Top half of a palm-sized quadcopter's body. X forward, Z up from the floor; arms 45° off the nose.
- Meets the lower half at Z 32.5. Each arm's rim follows Bézier points (along, across the arm): craft's side (15,15) (19,11) (21.5,7.5) (32,7.5) (46,5) (62.5,5.6); nose or tail side (16.5,16.5) (20.5,12.5) (23,8.5) (33,7.5) (46,5) (62.5,5.6).
- 1.4 x 5 screws rise at 29 and 48 mm along each arm through 1 mm floors; 3.3 mm sockets there have seats at Z 35.3 and 31.5.
- 8.5 mm motors at 62.5 mm, tops at Z 39. Guard collars, 11.8 mm across, sit at Z 37, each with a 1.4 x 5 screw 6.8 mm inboard, reaching Z 33.
- Tail switch knob: 1.5 mm square, Z 34.2, slides 2 mm across, X -24.8 to -20.8.
- Board and wires reach Z 39.
- Landing: 20 N up at one arm's end.
- 100,000 a year; visible, glossy.

The rim and the screw seats are given, so my choices are the dome and what hangs inside it. White ABS, injection moulded in a polished cavity, gives the gloss and holds tapping screws. Everything opens downward, so the mould needs no slides.

The back rises to Z 44.7 in the middle and falls along the arms, with walls of about 1 mm. Together with the lower half it makes each arm a closed box against the landing load. Bosses 3.1 mm across come down to the two seats, and their last millimetre enters the sockets with 0.1 mm all round, which lines up the halves. Each has a 1.1 mm pilot 5.2 mm deep for the 4 mm of screw that gets there. Ribs 0.6 mm thick tie the bosses to the walls. Under gloss about 0.6 mm is the limit for what stands on a 1 mm skin: ribs of 1.1 mm would be 0.5 mm over it, and sink marks would show on the back. The bosses need their 1 mm walls to hold the screws, 0.4 mm over the limit, so a groove 0.3 mm deep and 0.8 mm wide runs round the foot of each in the inside of the skin, and the pilot goes up to the skin. A pilot 4.8 mm deep would leave up to 1.4 mm of plastic over its end, where this one leaves 1 mm at most.

At each arm's end a flat cap at Z 37 carries the guard. Its 8.7 mm hole lets the motor through, and a boss below takes the guard's screw. A notch 4.5 mm wide at the seam frees the switch knob.

CAD program (CadQuery, mm):

```python
"""Upper shell."""

from math import hypot, radians, sqrt, tan
import cadquery as cq

ARM = 62.5  # centre to motor axis
ARM_ANGLES = (45, 135, 225, 315)  # front left, rear left, rear right, front right
SEAM = 32.5  # where the two shells meet
WALL = 1.0
RIB = 0.6  # thicker ones would leave sink marks in the gloss
GROOVE, GROOVE_W = 0.3, 0.8  # depth and width of the relief in the skin round a screw boss's foot
DRAFT = 1.0
SPINE_X = (0, 8, 18, 31, 46, ARM)
BACK_Z = (44.7, 44.7, 43.5, 41.5, 37.5, 35.2)
SIDE_RIM = ((15, 15), (19, 11), (21.5, 7.5), (32, 7.5), (46, 5), (ARM, 5.6))
END_RIM = ((16.5, 16.5), (20.5, 12.5), (23, 8.5), (33, 7.5), (46, 5), (ARM, 5.6))
FULL = 0.58  # how square the shoulders are
SECTIONS = 24  # steps from an arm's rim to its crest
SCREW_L = 5
PILOT_D = 1.1
BOSS_D = 3.1
SHELL_SCREWS = (29, 48)  # along each arm
UPPER_RIB_Z = (38, 35.2)  # lower edges of the ribs at those screws
SPIGOT = 1.0  # the upper bosses stand so deep in the lower ones
JOINT_Z = (35.3, SEAM - SPIGOT)  # where the bosses of each screw bear on each other
MOTOR_D = 8.5
POD_R, CAP_Z = 6.5, 37
TAB_AT = 6.8
TAB_R = 2.3
BOARD_Z = 36
SWITCH_X = -20.8
SWITCH_H = 3.6
KNOB = 1.5
KNOB_L = 4
THROW = 2
SWITCH_Z = BOARD_Z - SWITCH_H / 2


def slope(angle):
    return tan(radians(angle))


def turned(*outline):
    """A solid of revolution about Z from (r, z) corners; it is closed along the axis."""
    corners = [(0, outline[0][1]), *outline, (0, outline[-1][1])]
    return cq.Workplane("XZ").polyline(corners).close().revolve(360, (0, 0, 0), (0, 1, 0))


def pin(d, z0, z1, draft=DRAFT):
    """A round boss or core pin, d across at its tip z1, growing toward its root z0."""
    return turned((d / 2 + abs(z1 - z0) * slope(draft), z0), (d / 2, z1))


def block(x0, x1, y0, y1, z0, z1, draft):
    """A box that has these sizes at z0 and narrows toward z1."""
    long, wide, high, way = abs(x1 - x0), abs(y1 - y0), abs(z1 - z0), 1 if z1 > z0 else -1
    less = high * slope(draft)
    return (
        cq.Workplane("XY")
        .wedge(long, high, wide, less, less, long - less, wide - less)
        .rotate((0, 0, 0), (1, 0, 0), 90 * way)
        .translate(((x0 + x1) / 2, (y0 + y1) / 2, (z0 + z1) / 2))
    )


def drop(radius, tip, z):
    """The plan of a pod's top: a circle about the motor, drawn out toward the screw on the arm."""
    c = (radius - tip) / TAB_AT
    s = sqrt(1 - c * c)
    return (
        cq.Workplane("XY", origin=(0, 0, z))
        .moveTo(-radius * c, radius * s)
        .threePointArc((radius, 0), (-radius * c, -radius * s))
        .lineTo(-TAB_AT - tip * c, -tip * s)
        .threePointArc((-TAB_AT - tip, 0), (-TAB_AT - tip * c, tip * s))
        .close()
        .val()
    )


def arms(part, radius):
    """The part on each of the four arms, so far from the centre."""
    return cq.Compound.makeCompound(
        [part.val().moved(cq.Location((0, 0, 0), (0, 0, 1), a) * cq.Location((radius, 0, 0))) for a in ARM_ANGLES]
    )


def flank(rim, inset, base):
    """Control points of half an arm, from its rim at z = base over the shoulder to its crest."""
    rows = []
    for k, (x, z) in enumerate(zip(SPINE_X, BACK_Z)):
        bend = 1 < k < len(rim) - 1
        if bend:
            along = (cq.Vector(rim[k + 1]) - cq.Vector(rim[k - 1])).normalized()
        else:
            along = cq.Vector(1, 0 if k > 1 else -1).normalized()
        fall = (BACK_Z[k + 1] - BACK_Z[k - 1]) / (SPINE_X[k + 1] - SPINE_X[k - 1]) if bend else 0
        inward = cq.Vector(along.y, -along.x)
        edge = cq.Vector(*rim[k], base) + inward * inset
        top = cq.Vector(x, 0, z - inset * hypot(1, fall))
        rise, out = FULL * (top.z - base), (edge - top) * FULL
        rows.append([edge, edge + cq.Vector(0, 0, rise) + inward * (abs(rise) * slope(2)), top + cq.Vector(out.x, out.y, out.x * fall), top])
    # The second row leaves the waist square to it, so that neighbouring arms run into each other without a crease.
    waist, at_rim, at_crest = rows[0], rim[1][0] - rim[0][0], SPINE_X[1] / 2
    lean = at_crest / 3 / (waist[3].x - waist[2].x)
    rows[1] = [p + cq.Vector(1, -1) * (at_rim + (at_crest - at_rim) * j / 3) + (p - waist[max(j - 1, 0)]) * (lean * j) for j, p in enumerate(waist)]
    return rows


def section(lines, t):
    """The Bezier curve along the skin at t, from the rim (0) to the crest (1), closed well inside the arm."""
    while len(lines) > 1:
        lines = [[p * (1 - t) + q * t for p, q in zip(a, b)] for a, b in zip(lines, lines[1:])]
    curve = lines[0]
    inside = cq.Vector(0, -20 * (1 - t), -20 * t)
    corners = [curve[-1], curve[-1] + inside, curve[0] + inside, curve[0]]
    return cq.Wire.assembleEdges(
        [cq.Edge.makeBezier(curve), *(cq.Edge.makeLine(p, q) for p, q in zip(corners, corners[1:]))]
    )


def skin(rim, inset, base):
    """The outer face of half an arm along +X, on its +Y side."""
    lines = list(zip(*flank(rim, inset, base)))
    body = cq.Solid.makeLoft([section(lines, i / SECTIONS) for i in range(SECTIONS + 1)])
    return cq.Workplane(obj=body).faces(">(0, 1, 1)").val()


def hull(inset=0.0):
    """The four-armed body above the seam. With an inset it is the room inside, and reaches a little past the seam."""
    base = SEAM - 0.3 * bool(inset)
    halves = [skin(SIDE_RIM, inset, base), skin(END_RIM, inset, base).mirror("XZ")]
    tip = [e for f in halves for e in f.Edges() if e.Center().x > ARM - 1e-4]
    foot = cq.Edge.makeLine(*(min(e.startPoint(), e.endPoint(), key=lambda p: p.z) for e in tip))
    end = cq.Face.makeFromWires(cq.Wire.assembleEdges([*tip, foot]))

    faces = [f.rotate((0, 0, 0), (0, 0, 1), ARM_ANGLES[0]) for f in (*halves, end)]
    faces += [f.mirror("YZ") for f in faces]
    faces += [f.mirror("XZ") for f in faces]
    rims = [e for f in faces for e in f.Edges() if abs(e.Center().z - base) < 1e-6]
    faces.append(cq.Face.makeFromWires(cq.Wire.assembleEdges(rims)))
    return cq.Workplane(obj=cq.Solid.makeSolid(cq.Shell.makeShell(faces)).fix())


ROOM = 1.03 * WALL  # inset of the hull's control points that leaves the wall


def make_upper_shell():
    roof = CAP_Z - WALL
    cap = cq.Workplane(
        obj=cq.Solid.makeLoft([drop(POD_R, TAB_R + 0.4, SEAM), drop(POD_R - 0.25, TAB_R + 0.15, CAP_Z)], True)
    )
    cap = cap.faces(">Z").edges().fillet(0.4)

    room = hull(ROOM)
    relief = hull(ROOM - GROOVE)
    for at in SHELL_SCREWS:  # grooves follow the skin; the bosses and ribs are left standing in them
        room = room.union(relief.intersect(cq.Workplane(obj=arms(pin(BOSS_D + 2 * GROOVE_W, SEAM, BACK_Z[0], 0.5), at))))
    room = room.union(arms(turned((POD_R - WALL + 0.05, SEAM - 1), (POD_R - WALL - 0.2, roof)), ARM))
    for at, boss_z, rib_z in zip(SHELL_SCREWS, JOINT_Z, UPPER_RIB_Z):  # screw bosses, each tied to the walls by a rib
        room = room.cut(arms(pin(BOSS_D + 0.02, BACK_Z[0], boss_z + SPIGOT * (boss_z > SEAM), 0.5), at))
        room = room.cut(arms(block(-RIB / 2 - 0.05, RIB / 2 + 0.05, -12, 12, BACK_Z[0], rib_z, 0.5), at))
    room = room.cut(arms(pin(BOSS_D, CAP_Z, SEAM + 0.3), ARM - TAB_AT))

    shell = hull().union(arms(cap, ARM)).cut(room)
    for at, boss_z in zip(SHELL_SCREWS, JOINT_Z):
        spigot = turned((BOSS_D / 2 - 0.3, boss_z), (BOSS_D / 2, boss_z + 0.3), (BOSS_D / 2, boss_z + SPIGOT))
        shell = shell.union(arms(spigot, at))
        shell = shell.cut(arms(pilot(boss_z, SCREW_L + 0.2), at))  # up to the skin, so that no lump is left to sink
    return (
        shell.cut(arms(pin(PILOT_D, SEAM, CAP_Z + 1, 0), ARM - TAB_AT))
        .cut(arms(pin(MOTOR_D + 0.2, roof - 0.5, CAP_Z + 1, 0), ARM))
        .cut(knob_notch())
    )


def knob_notch():
    """The opening for the switch's knob, from the seam up."""
    half = (KNOB + THROW) / 2 + 0.5
    return block(SWITCH_X - KNOB_L, SWITCH_X, -half, half, SEAM - 0.2, SWITCH_Z + KNOB / 2 + 0.4, 3)


def pilot(z, deep):
    """The cored hole for a tapping screw, with a lead-in, from a boss's face at z."""
    return turned((PILOT_D / 2 + 0.2, z - 0.1), (PILOT_D / 2 + 0.2, z), (PILOT_D / 2, z + 0.25), (PILOT_D / 2 - deep * slope(0.5), z + deep))


result = make_upper_shell()
```
